Background: a robot's joint drive, 100 mm across, has its circuit board at the back. The board needs a lid that lets cables out. Three drives a robot, 300 lids a year.

Requirements, from the drive's axis and the housing's rear rim:
- The rim is 100 mm outside and has four M3 threads on a 91 mm circle, at 45 degrees to the x axis.
- The board is 85 mm across and lies 0.3 mm below the rim. Plugs on it stand 5.6 mm high.
- Two M2 screws hold the board, on the same 91 mm circle, on the y axis. Their heads are 3.8 mm across and 2 mm high.
- Plugs and leads may leave at either end of the x axis, in a band 20 mm wide.
- More cores leave through a 15 mm hole in the board's middle.
- The drive sits in tight places: keep the lid under 8 mm high.
- It must take knocks in handling.

What sets the height is the plugs. They stand 5.6 mm over the board, and the lid gives them 6.2 mm: 5.9 inside it and the 0.3 by which the board is sunk. With a 1.2 mm floor the lid is 7.1 mm high.

It is round, so I turn it from 6061, then mill the notches and drill it in a jig. The outside matches the housing's 100 mm. The inside is 83.5 mm, which leaves a rim 8.25 mm wide for the screws.

Four 3.4 mm holes take M3 screws. Two 4.2 mm holes clear the heads of the board's screws. Two notches, 22 mm wide, cut the rim at both ends of the x axis, so leads can leave on either side; the floor runs on over them. A 17 mm hole in the middle passes the other cores. Anodising protects it.

CAD program (CadQuery, mm):

```python
"""Waist rear cover. z = 0 is the drive's output face: the housing's rear rim lies at z = -69.9, and the lid's outside at z = -77."""

import cadquery as cq

LEAD_IN = 0.3
CLEAR = {2: 2.4, 3: 3.4, 4: 4.5, 5: 5.5, 6: 6.6, 8: 9}
HEAD = {2: 3.8, 3: 5.5, 4: 7, 5: 8.5, 6: 10}
COVER = 7.1
COVER_FLOOR = 1.2

d = 100
bolt_circle = 91
cover_count = 4
tube = 16
notch = 22  # in the rear cover, for the plugs
board_d = 82 + 3
rim = -69.9
back = rim - COVER
floor = back + COVER_FLOOR

outer = d / 2
inner = (board_d - 1.5) / 2
bore = (tube + 1) / 2

# square outside corners get a lead-in
cover = (
    cq.Workplane("XZ")
    .polyline([
        (inner, rim - LEAD_IN),
        (inner + LEAD_IN, rim),
        (outer - LEAD_IN, rim),
        (outer, rim - LEAD_IN),
        (outer, back + LEAD_IN),
        (outer - LEAD_IN, back),
        (bore + LEAD_IN, back),
        (bore, back + LEAD_IN),
        (bore, floor - LEAD_IN),
        (bore + LEAD_IN, floor),
        (inner, floor),
    ])
    .close()
    .revolve(360, (0, 0, 0), (0, 1, 0))
)

bolt_holes = (
    cq.Workplane("XY", origin=(0, 0, back))
    .polarArray(bolt_circle / 2, 180 / cover_count, 360, cover_count)
    .circle(CLEAR[3] / 2)
    .extrude(COVER)
)

# round the heads of the board's screws
screw_heads = (
    cq.Workplane("XY", origin=(0, 0, back))
    .pushPoints([(0, bolt_circle / 2), (0, -bolt_circle / 2)])
    .circle((HEAD[2] + 0.4) / 2)
    .extrude(COVER)
)

# the leads pass these two notches
notches = cq.Workplane("XY", origin=(0, 0, floor)).rect(2 * d, notch).extrude(rim - floor)

result = cover.cut(bolt_holes).cut(screw_heads).cut(notches)
```
